This round plate closes one side of a hose reel and carries its spring setting and latch switch. Datum: reel axis and mid-plane; angles from the rear, anticlockwise.

- The case has four lips, 46 mm wide, at 0, 90, 180 and 270°, out to radius 122.5, from z 110.7 to 113.5. The plate goes on with a 21° twist. A 2.9 mm screw at 230°, z 109, locks it.
- On overhead reels it locks a quarter turn clockwise.
- A tension plate drops in: cup 64 mm across and down to z 104, flange 90 mm across seated at z 116, two 3.5 mm screws at radius 39, above and below the axis. It brings 7.3 Nm.
- A switch pivots at x 80, y 17 on an 8 mm pin. Its 8 mm peg, 23.3 mm from the pivot, swings 24° between stops. Latching loads the pivot with up to 210 N, the peg with 66 N.
- A 4 mm sprung ball behind the plate must click at both ends.
- Pawl screws turn behind at radius 55, with heads 8 mm across, up to z 107.
- 4,000 a year.

A PP injection moulding with 3 mm walls suits a wide, lightly stressed cover. Its skirt is 252 mm across and clears the lips by 0.5 mm a side.

Four pairs of lugs hook under the lips. Windows in the rim above them let pins of the mould form the lugs, so no slides are needed. Four stops meet the lips' ends in the direction the spring turns the plate, so the locking screw does not carry the 7.3 Nm. A second edge hole, 90° on, serves overhead reels. Both edge holes are drilled after moulding.

The tension plate's screws each take 7.3 / (2 × 0.039) = 94 N, in bosses 9.4 mm across.

Under the switch the stepped face becomes a flat pad, 3 mm thick. The pivot hole sees at most 210 / (8 × 3) = 9 MPa. An arc slot, 8.3 mm wide, guides the peg, and its ends are the switch's stops. Two conical dimples on the back take the ball.

The model, in FreeCAD:

```python
"""Latch plate."""

from math import atan2, cos, degrees, hypot, radians, sin, tan
import FreeCAD as App
import Part
from FreeCAD import Vector

WALL = 3
COLLAR_R = 114
LIP_R = 122.5
LIP_Z = 110.7
LIP_W = 46
LOCK_ANGLE = 230
LOCK_Z = 109
PLATE_R, PLATE_Z, FOOT_Z, RECESS_Z, RING_Z = 126, 117, 105, 114.5, 116
RINGS = [110, 89, 73, 56]
TICK_R, TICK_L, TICK_W, TICK_SPREAD = 120, 6.5, 2.5, 8.5
PAD_FROM, PAD_TO = -17, 24
FIELD_AT, FIELD_W, FIELD_H = (66.5, -5.5), 11, 14  # sunk field beside the switch
CUP_R = 32
CAP_FLOOR = 104
CAP_SCREW_R = 39
SWITCH_AT, SWITCH_FREE, SWITCH_SWING = (80, 17), 9, 24
SWITCH_PIN = 8
PEG_AT = (4, -23)
DETENT_AT, BALL_D, BALL_SUNK, DIMPLE_SLOPE = (2.6, -12.5), 4, 0.7, 40  # a sprung ball behind the plate clicks into its two dimples
BALL_Z = BALL_SUNK - WALL - BALL_D / 2


def about_z(body, angle):
    return body.rotated(Vector(0, 0, 0), Vector(0, 0, 1), angle)


def turned(points, start=0, arc=360):
    """Revolves an outline of (radius, z) about the z axis."""
    outline = Part.makePolygon([Vector(r, 0, z) for r, z in [*points, points[0]]])
    return about_z(Part.Face(outline).revolve(Vector(0, 0, 0), Vector(0, 0, 1), arc), start)


def post(d, z0, z1, draft=0.6):
    """A round boss or cored hole, d across at z0, that narrows toward z1."""
    return turned([(0, z0), (d / 2, z0), (d / 2 - abs(z1 - z0) * tan(radians(draft)), z1), (0, z1)])


def prism(x0, x1, width, z0, z1, draft):
    """A rectangular block from z0, narrowing toward z1."""
    inset = abs(z1 - z0) * tan(radians(draft))
    ends = []
    for z, i in ((z0, 0), (z1, inset)):
        corners = [Vector(x, y, z) for x, y in oblong(x0 + i, x1 - i, i - width / 2, width / 2 - i)]
        ends.append(Part.makePolygon([*corners, corners[0]]))
    return Part.makeLoft(ends, True, True)


def oblong(x0, x1, y0, y1):
    return [(x0, y0), (x1, y0), (x1, y1), (x0, y1)]


def plate_face():
    """Outer face of the plate, from the rim inward."""
    a, b, c, d = RINGS
    return [(a, PLATE_Z), (a - 1.5, RECESS_Z), (b, RECESS_Z), (b - 1, RING_Z), (c + 1, RING_Z), (c, RECESS_Z), (d, RECESS_Z), (d - 1, RING_Z)]


def ticks(pairs):
    return [360 * k / pairs + spread for k in range(pairs) for spread in (-TICK_SPREAD, TICK_SPREAD)]


def at_switch(body, swing=0):
    return about_z(body, SWITCH_FREE - swing).translated(Vector(*SWITCH_AT, PLATE_Z))


# hub, its seam where a screw boss joins it
bore = CUP_R + 0.2
web_r = RINGS[3] - 10
hub_out = [(web_r + 4, RING_Z), (bore, RING_Z)]
hub_in = [(web_r + 4, RING_Z - WALL), (bore + WALL, RING_Z - WALL), (bore + WALL - 0.2, CAP_FLOOR + 1), (bore + 0.1, CAP_FLOOR + 1)]
hub = turned([*hub_in[::-1], *hub_out], start=90)

# skirt and rings
inside = [(r + 0.5 * (-1) ** (k // 2), z - WALL) for k, (r, z) in enumerate(plate_face())]
skirt = [(PLATE_R - WALL, PLATE_Z - WALL), (PLATE_R - WALL + 0.3, FOOT_Z), (PLATE_R + 0.6, FOOT_Z), (PLATE_R, PLATE_Z)]
plate = turned([(web_r, RING_Z - WALL), *inside[::-1], *skirt, *plate_face(), (web_r, RING_Z)])
rim = [
    e
    for e in plate.Edges
    if isinstance(e.Curve, Part.Circle) and abs(e.Curve.Center.z - PLATE_Z) < 0.001 and abs(e.Curve.Radius - PLATE_R) < 0.001
]
plate = plate.makeFillet(1.5, rim)
plate = plate.fuse(hub).removeSplitter()

# the eight pairs of slots in the rim
window = prism(TICK_R - TICK_L / 2, TICK_R + TICK_L / 2, TICK_W, PLATE_Z, LIP_Z - 0.2, draft=0.6)
for angle in ticks(8):
    plate = plate.cut(about_z(window, angle))

# twist lugs, moulded through the windows above them
lug = prism(COLLAR_R + WALL + 0.5, PLATE_R - 1, TICK_W - 0.2, LIP_Z - 0.2, FOOT_Z + 1.5, draft=1)
for angle in ticks(4):
    plate = plate.fuse(about_z(lug, angle))

# stops: the plate twists home against the ends of the lips, the way the spring turns it
stop = Part.makeBox(
    LIP_R - 0.5 - (COLLAR_R + 2),
    2.6,
    PLATE_Z - WALL + 0.5 - (LIP_Z - 2),
    Vector(COLLAR_R + 2, -LIP_W / 2 - 2.6, LIP_Z - 2),
)
for angle in (0, 90, 180, 270):
    plate = plate.fuse(about_z(stop, angle))

# screw holes that lock the plate; hung overhead, the plate is fitted a quarter turn clockwise
edge_hole = Part.makeCylinder(3.2 / 2, PLATE_R + 2 - (LIP_R - 1), Vector(LIP_R - 1, 0, LOCK_Z), Vector(1, 0, 0))
for angle in (LOCK_ANGLE, LOCK_ANGLE + 90):
    plate = plate.cut(about_z(edge_hole, angle))

# pad under the switch
plate = plate.fuse(turned(oblong(RINGS[3] + 0.5, RINGS[0] + 1, PLATE_Z - 5, PLATE_Z), start=PAD_FROM, arc=PAD_TO - PAD_FROM))
plate = plate.cut(turned(oblong(RINGS[3] + 3.5, RINGS[0] + 2, PLATE_Z - 6, PLATE_Z - WALL), start=PAD_FROM + 2.5, arc=PAD_TO - PAD_FROM - 5))
plate = plate.cut(post(SWITCH_PIN + 0.3, 1, -WALL - 1, draft=0).translated(Vector(*SWITCH_AT, PLATE_Z)))

# the slot's ends stop the switch
peg_r = hypot(*PEG_AT)
half_w = (SWITCH_PIN + 0.3) / 2
r0, r1 = peg_r - half_w, peg_r + half_w
c, s = cos(radians(SWITCH_SWING / 2 - 0.4)), sin(radians(SWITCH_SWING / 2 - 0.4))
end_x, end_y = peg_r * c - half_w * s, peg_r * s + half_w * c
slot = Part.Wire(
    [
        Part.Arc(Vector(r0 * c, -r0 * s, 0), Vector(r0, 0, 0), Vector(r0 * c, r0 * s, 0)).toShape(),
        Part.Arc(Vector(r0 * c, r0 * s, 0), Vector(end_x, end_y, 0), Vector(r1 * c, r1 * s, 0)).toShape(),
        Part.Arc(Vector(r1 * c, r1 * s, 0), Vector(r1, 0, 0), Vector(r1 * c, -r1 * s, 0)).toShape(),
        Part.Arc(Vector(r1 * c, -r1 * s, 0), Vector(end_x, -end_y, 0), Vector(r0 * c, -r0 * s, 0)).toShape(),
    ]
)
slot = Part.Face(slot).extrude(Vector(0, 0, -WALL - 1))
slot = about_z(slot, degrees(atan2(PEG_AT[1], PEG_AT[0])))
plate = plate.cut(at_switch(slot, SWITCH_SWING / 2))

# dimples for the ball
apex, slope = BALL_Z + BALL_D / 2 / cos(radians(DIMPLE_SLOPE)), tan(radians(DIMPLE_SLOPE))
dimple = Part.makeCone(2, 0, 2 * slope, Vector(*DETENT_AT, apex - 2 * slope))
for swing in (0, SWITCH_SWING):
    plate = plate.cut(at_switch(dimple, swing))

field = Part.makeBox(FIELD_W, FIELD_H, 0.6, Vector(FIELD_AT[0] - FIELD_W / 2, FIELD_AT[1] - FIELD_H / 2, PLATE_Z - 0.6))
field = field.makeFillet(1.5, [e for e in field.Edges if e.BoundBox.ZLength > 0.5])
plate = plate.cut(field)

# bosses and pilot holes for the tension plate's screws
boss = post(9.4, RING_Z - 1, CAP_FLOOR + 1).translated(Vector(-CAP_SCREW_R, 0, 0))
pilot = post(2.9, RING_Z, CAP_FLOOR).translated(Vector(-CAP_SCREW_R, 0, 0))
for angle in (-90, 90):
    plate = plate.fuse(about_z(boss, angle))
    plate = plate.cut(about_z(pilot, angle))

result = plate.removeSplitter()
Part.show(result)
```
